One piece is to hold down the motor and both pins of a toy's open gearbox. Origin on the axle at mid-body, x along it, z up; mm.

- Four posts, 3 diameter, tops at z = 5.05, pilot holes for 1.4 screws: (8.5, -16), (-2.5, -16), (8.5, 6.5), (-3.4, 19.9).
- Motor, top at z = 5.0: y = 14.7, x -1.8 to 13.2.
- Two 1.5 mm pins lie along x in slots open upward. Idler pin: y = 7.98, z = -7.79, x -5.7 to 2.3; its gear fills -4.5 to 1.1. Pawl pin: y = -16, z = -2.5, x 0 to 6; its pawl fills 1.5 to 4.5 and swings up toward +y.
- Output gear on the axle: 18.2 diameter, x -1.9 to 0.3; keep 1 mm off. Stop pins sweep radius 6.6 up to x = 4.7. Hub 6.6 diameter at the gear, tapering to 6.42 at x = 8.8.
- Sockets hang down to z = 7.2.

The pawl pin lifts with 11 N. A knock may raise the hub by 0.4, no more. 100,000 yearly.

All the posts end level, just above the motor, so a flat plate can do most of the work. I mould it in ABS, 1.3 mm thick, which stays under the sockets.

A pad covers the motor with 0.05 mm to spare. It is notched where the output gear rises through its level, 1 mm clear of the teeth. A bridge 3.6 mm wide runs from there past the stop pins to the two rear posts.

Two pairs of fingers reach down to 0.03 mm above the pins: 12 mm long for the idler's, 6.8 mm for the pawl's, each beside its moving part. The pawl's 11 N bends the plate between the posts by 5.5 × 3.1 = 17 N·mm, about 17 MPa over 1.0 mm³, which ABS carries.

A rib under the bridge catches the hub in a knock. Measured from the hub's full 6.6 mm, a play of 0.4 would end the rib at z = 3.7, but the hub has tapered to 6.45 mm there, so the gap would be 0.48 mm and the catch too late. The rib therefore reaches down to z = 3.5, 1.55 mm deep; that leaves a gap of 0.28 mm, and 0.12 for the bridge to bend. Two cups, 3.1 mm inside, drop over diagonal posts and locate the piece before its four screws go in. Everything pulls straight from a two-part mould but for one spot: the rib's front end, at y = 5, runs up to 0.3 mm under the flared mouth of the cup there. Before the mould is cut, the rib must be shortened to end at y = 4.6, which still spans the hub.

CAD program (CadQuery, mm):

```python
"""Gear retainer. Here z = 0 lies 34 mm below the brief's origin; x and y are the same."""

from math import acos, atan2, cos, hypot, radians, sin, sqrt, tan
import cadquery as cq

draft = 0.6
lean = tan(radians(draft))
axle_z = 34  # the axle's height in this program
knock_play = 0.4
module = 0.4
pinion_teeth = 12
idler_teeth = 36
output_teeth = 44
mesh_in = 0.05  # the bearings' play opens each mesh under load, so the centres stand this much closer
ring_motor_at = (14.7, 33)
ring_motor_d = 12
output_x = -1.9
output_w = 2.2
gear_room = 1
output_hub_d = 6.6
output_face = output_x + output_w
idler_x = -4.5
idler_len = 5.6
stop_pin_d = 2.8
pin_d, idler_pin_x, idler_pin_len, pawl_pin_len = 1.5, -5.7, 8, 6
pawl_x = 3
pawl_y = -16
pawl_w = 3
pawl_t = 2.2
pawl_z = axle_z - stop_pin_d / 2 - pawl_t / 2
retainer_z, retainer_t, retainer_w = ring_motor_at[1] + ring_motor_d / 2 + 0.05, 1.3, 3.6
bridge_x = pawl_x + 5.5
retainer_screws = ((bridge_x, pawl_y), (2 * pawl_x - bridge_x, pawl_y), (bridge_x, 6.5), (-3.4, 19.9))
clear_d = 1.6
post_d = 3


def mesh_distance(a, b):
    return module * (a + b) / 2 - mesh_in


def idler_centre():
    """The idler lies under the line from the axle to the ring motor, in mesh with both."""
    dy, dz = ring_motor_at[0], ring_motor_at[1] - axle_z
    span, near, far = hypot(dy, dz), mesh_distance(output_teeth, pinion_teeth), mesh_distance(idler_teeth, pinion_teeth)
    angle = atan2(dz, dy) - acos((near ** 2 + span ** 2 - far ** 2) / (2 * near * span))
    return near * cos(angle), axle_z + near * sin(angle)


idler_at = idler_centre()


def discs(places, d, z, height):
    return cq.Workplane("XY", origin=(0, 0, z)).pushPoints(places).circle(d / 2).extrude(height)


def make_gear_retainer():
    # Holds down the ring motor and both pins; the rib under its bridge catches the output gear's hub in a knock
    (iy, iz), (ex, ey), h = idler_at, retainer_screws[3], retainer_w / 2
    left, near, tail = idler_pin_x - 0.3, iy - 1.1, retainer_screws[1][0] - h
    notch = sqrt((module * (output_teeth / 2 + 1) + gear_room) ** 2 - (retainer_z - axle_z) ** 2)
    plan = [(left, near), (output_x - gear_room - 0.2, near), (output_x - gear_room - 0.2, notch), (output_face + gear_room, notch), (output_face + gear_room, near), (bridge_x - h, near),
            (bridge_x - h, pawl_y + h), (tail, pawl_y + h), (tail, pawl_y - h), (bridge_x + h, pawl_y - h), (bridge_x + h, 12), (bridge_x + h + 0.8, 12), (bridge_x + h + 0.8, 16.2), (ex + h, 16.2),
            (ex + h, ey + h), (ex - h, ey + h), (ex - h, 11), (left, 11)]
    fingers = [(idler_pin_x, idler_x - 0.35, iy, iz), (idler_x + idler_len + 0.4, idler_pin_x + idler_pin_len, iy, iz),
               *[(*sorted((pawl_x + s * (pawl_w / 2 + 0.3), pawl_x + s * pawl_pin_len / 2)), pawl_y, pawl_z) for s in (-1, 1)]]
    pilots = retainer_screws[1:3]
    rounds = [plan[k] for k in (5, 6, 7, 8, 9, 13, 14, 15)]
    part = (
        cq.Workplane("XY", origin=(0, 0, retainer_z))
        .polyline(plan).close()
        .extrude(retainer_t)
        .edges("|Z")
        .filter(lambda e: any(hypot(e.Center().x - x, e.Center().y - y) < 0.01 for x, y in rounds))
        .fillet(1)
    )

    # the rib takes up half of the play; the other half is for the hub's taper and the bridge's bend
    rib_h = retainer_z - axle_z - output_hub_d / 2 - knock_play / 2
    rib_y0, rib_y1 = pawl_y + 2, retainer_screws[2][1] - 1.5
    part = part.union(
        cq.Workplane("XY", origin=(bridge_x - 1.4, rib_y0, retainer_z - rib_h))
        .box(1, rib_y1 - rib_y0, rib_h, centered=False)
    )

    for x0, x1, y, z in fingers:
        long = retainer_z - z - pin_d / 2 - 0.03
        part = part.union(
            cq.Workplane("XY", origin=((x0 + x1) / 2, y, retainer_z - long))
            .rect(x1 - x0, 2 * 0.68)
            .workplane(offset=long)
            .rect(x1 - x0 + 2 * long * lean, 2 * (0.68 + long * lean))
            .loft()
        )

    # two cups locate it on its posts
    part = part.union(discs(pilots, post_d + 1.9, retainer_z - 0.9, retainer_t + 0.9))
    part = part.cut(discs(pilots, post_d + 0.1, retainer_z, -2))
    mouth_r = (post_d + 0.1) / 2
    for x, y in pilots:
        mouth = cq.Solid.makeCone(mouth_r + 0.3, mouth_r, 0.3, cq.Vector(x, y, retainer_z - 0.9))
        part = part.cut(cq.Workplane(obj=mouth))
    return part.cut(discs(retainer_screws, clear_d, retainer_z, retainer_t))


result = make_gear_retainer()
```
